Between the rim of a washing robot's electronics box and its hinged lid, a seal must keep out rain and hose spray from -20 to 65 °C, though the lid is opened daily. The rim is flat, 466 × 632 mm outside, 6 mm wide along the long sides and 18 mm along the short ones; latches draw the lid down to 4 mm above it. Along the long sides only the 2 mm edge of the lid's sheet presses, over the middle of the rim, while at the short ends a flat flange 14 mm deep does; 300 seals are needed a year.

The seal has to fill a 4 mm gap under a narrow edge and a flat flange alike, and recover each time the lid opens. Closed-cell EPDM foam does this: it is soft, takes up no water and stands sunlight.

It is 6 mm thick, so the closed lid squeezes it by 2 mm, a third. Where a welded rim or lid is 1 mm out, 1 mm of squeeze is left.

I cut it as one ring with a steel-rule die, because joints at the corners would be the first places to leak. The ring follows the rim: 466 × 632 mm outside, 6 mm wide along the sides and 17 mm at the ends, which is 3 mm more than the flange covers. The inner corners have a 3 mm radius, so the narrow sides don't tear there when the ring is handled. It is glued to the rim.

The part in build123d (millimetres):

```python
"""Lid gasket."""

from math import radians, sin, tan
from build123d import *

BOX_X = 233
BOX_L = 632
SIDE_T = 6
IN_X = BOX_X - SIDE_T
GASKET_T, GASKET_END = 6, 17


def outline(points, on=Plane.XY):
    """A face inside the points (x, y), or (x, y, radius) for a rounded corner."""
    if sum(a[0] * b[1] - b[0] * a[1] for a, b in zip(points, [*points[1:], points[0]])) < 0:
        points = points[::-1]
    corners = []
    for before, point, after in zip([points[-1], *points], points, [*points[1:], points[0]]):
        here = Vector(*point[:2])
        back, on_to = (Vector(*before[:2]) - here).normalized(), (Vector(*after[:2]) - here).normalized()
        if len(point) == 2:
            corners.append([here])
            continue
        half, r = radians(back.get_angle(on_to)) / 2, point[2]
        corners.append([here + back * (r / tan(half)), here + (back + on_to).normalized() * (r / sin(half) - r), here + on_to * (r / tan(half))])
    edges = []
    for corner, following in zip(corners, [*corners[1:], corners[0]]):
        if len(corner) == 3:
            edges.append(Edge.make_three_point_arc(*corner))
        if (corner[-1] - following[0]).length > 1e-6:
            edges.append(Edge.make_line(corner[-1], following[0]))
    return on * Face(Wire(edges))


def rectangle(x0, x1, y0, y1, r=0):
    return [(x, y, r) if r else (x, y) for x, y in ((x0, y0), (x1, y0), (x1, y1), (x0, y1))]


GASKET_OUTSIDE, GASKET_INSIDE = rectangle(-BOX_X, BOX_X, 0, BOX_L, 1), rectangle(-IN_X, IN_X, GASKET_END, BOX_L - GASKET_END, 3)

with BuildPart() as gasket:
    extrude(outline(GASKET_OUTSIDE), GASKET_T)
    extrude(outline(GASKET_INSIDE), GASKET_T, mode=Mode.SUBTRACT)

result = gasket.part
```
